Behind a drone's tank, a floor holds the ignition electronics and the fuel units ahead of the firewall. Coordinates in mm: x aft from the nose, y right of centre; top at z 370.

- Front frame: face at x 1,172, 4 thick. Firewall: face at x 1,431, 9 thick. Both have slots for tabs 30 wide at y ±22, from z 365.9 up: 4.2 high in the frame, 6.5 in the firewall.
- The fuselage narrows: stay within y ±98 at the front and ±79 at the back.
- Leg frame tabs, 20 × 4, from below at x 1,300, y ±45. A 2 g landing with drift puts up to 920 N upward into the leg frame, which is bonded to the fuselage's flanks too and shares the load between them and the floor.
- M3 tee nuts, 4.2 barrel, at (1193, 15), (1271, 65), (1301, 17), (1369, 63), (1196, −61), (1234, −29), (1266, −65), (1318, −25), (1351, −63), (1379, −27).
- A drip tray covers y −76 to −14, x 1,176 to 1,420; its 8 mm drain hose passes at (1250, −66).
- Carries under 1 kg at 3.8 g. Petrol may drip on it.

Light units and a short span leave stiffness to spare, so the floor is 4 mm birch plywood, cut on the laser and varnished because petrol can reach it.

Its sides taper from y ±95 to ±76, following the fuselage while still carrying the drip tray to its rear end. The tabs differ: 3.8 mm long into the front frame and 8.8 mm into the firewall, so each ends just inside the far face and gives the epoxy nearly the full thickness to hold. The firewall's slots stand 2.4 mm higher than the tabs, and thickened epoxy must fill that gap. Both pairs sit close to the middle at y ±22.

Slots of 4.2 × 20.2 mm tie in the leg frame below. The floor could not take a landing's 920 N alone: over its span of 259 mm that would bend it to about 180 MPa, well past what birch plywood bears. But the leg frame stands on edge, some 70 mm deep, and is tens of times stiffer, so nearly all of the load goes into the flanks. It must be bonded to them before the drone flies. Ten holes of 4.4 mm take bonded tee nuts, which lets every unit be changed from above. The drain hose gets a 10 mm hole, 1 mm clear all round, so it can be pushed onto the tray's spout from underneath.

The part in build123d (millimetres):

```python
"""Rear floor. x and y are the drone's; z 0 is the middle of the floor's thickness, at the drone's z 368."""

import math
from build123d import *

BOND, PLAY = 0.1, 0.2  # the epoxy line, and the play of a tab in its slot
PLY = 4
POD_END = 1440
DRAIN_HOSE = (8, 6)
FRAMES = [(182, 385), (432, 420), (720, 466.5), (1170, 446)]
FIREWALL = 9
DECK_Z = 409
FLOOR_Z = 370
FLOOR_TAB = 22
TAB = 30
DRIP_BOSS = (10, 6)
DRIP_SPOUT = (1250, -66, 14)
FOOT_BOLT_IN = 6
TEE_NUT = 4.2
EQUIPMENT = {
    "Radio": (500, 108, DECK_Z, 110, 68, 36), "Power unit": (510, -108, DECK_Z, 130, 68, 44),
    "Contactor": (472, 0, DECK_Z, 62, 76, 70), "Main fuse": (560, -18, DECK_Z, 84, 34, 30), "Fuse block": (660, -64, DECK_Z, 104, 52, 32),
    "Charge fuse": (540, -55, DECK_Z, 60, 26, 22), "Branch fuse block": (583, 108, DECK_Z, 44, 80, 22),
    "Satellite receiver": (580, 32, DECK_Z, 70, 44, 18), "Engine controller": (1232, 40, FLOOR_Z, 90, 62, 24),
    "Ignition unit": (1335, 40, FLOOR_Z, 80, 58, 28), "Fuel filter": (1215, -45, FLOOR_Z, 50, 44, 28),
    "Fuel pump": (1292, -45, FLOOR_Z, 64, 52, 36), "Fuel regulator": (1365, -45, FLOOR_Z, 40, 48, 32),
}
LEG_X = (690, 1200)
CHEEK_SPAN = (30, 100)
LEG_FRAMES, LEG_FRAME_TAB = [(-1, DECK_Z, 210, 54), (1, FLOOR_Z, 110, 16)], (45, 20)  # fore or aft of its leg, the floor above, and the window


def corners(long, wide):
    return [(a * long / 2, b * wide / 2) for a in (-1, 1) for b in (-1, 1)]


def diagonal(long, wide):
    return corners(long, wide)[::3]


def floor_face(start, end, widths, tab_y, tabs=(PLY, PLY)):
    """A floor between two frames' faces, with two tabs at each end; widths: the half width at either end, and x and half width for any corner between."""
    side = [(start + 0.1, widths[0]), *widths[1:-1], (end - 0.1, widths[-1])]
    with BuildSketch() as floor:
        Polygon(*((x, -y) for x, y in side), *side[::-1], align=None)
        for x, long in ((start, -tabs[0]), (end, tabs[1])):
            with Locations(*((x + long / 2 - math.copysign(0.5, long), y) for y in (-tab_y, tab_y))):
                Rectangle(abs(long) + 0.6, TAB)
    return floor.sketch


def foot_holes(name):
    return diagonal(*(size - 2 * FOOT_BOLT_IN for size in EQUIPMENT[name][3:5]))


def raised(name):
    """The fuel units stand on the drip tray's bosses."""
    return DRIP_BOSS[1] if name.startswith("Fuel") else 0


def equipment_holes(floor):
    """As x, y and the height of the unit's foot."""
    return [(x + a, y + b, z + raised(name)) for name, (x, y, z, *_) in EQUIPMENT.items() if z == floor for a, b in foot_holes(name)]


def leg_frame_x(k):
    return LEG_X[k] + LEG_FRAMES[k][0] * CHEEK_SPAN[1]


def floor_cuts(k):
    """A floor's holes for its tee nuts, and the slots for the leg frame under it."""
    with BuildSketch() as cuts:
        with Locations(*(at[:2] for at in equipment_holes(LEG_FRAMES[k][1]))):
            Circle(TEE_NUT / 2 + BOND)
        with Locations((leg_frame_x(k), 0)), GridLocations(0, 2 * LEG_FRAME_TAB[0], 1, 2):
            Rectangle(PLY + PLAY, LEG_FRAME_TAB[1] + PLAY)
    return cuts.sketch


with BuildPart() as floor:
    with BuildSketch():
        add(floor_face(FRAMES[3][0] + PLY / 2, POD_END - FIREWALL, [95, 76], FLOOR_TAB, (PLY, FIREWALL)))
        add(floor_cuts(1), mode=Mode.SUBTRACT)
        with Locations(DRIP_SPOUT[:2]):
            Circle(DRAIN_HOSE[0] / 2 + 1, mode=Mode.SUBTRACT)
    extrude(amount=PLY / 2, both=True)

result = floor.part
```
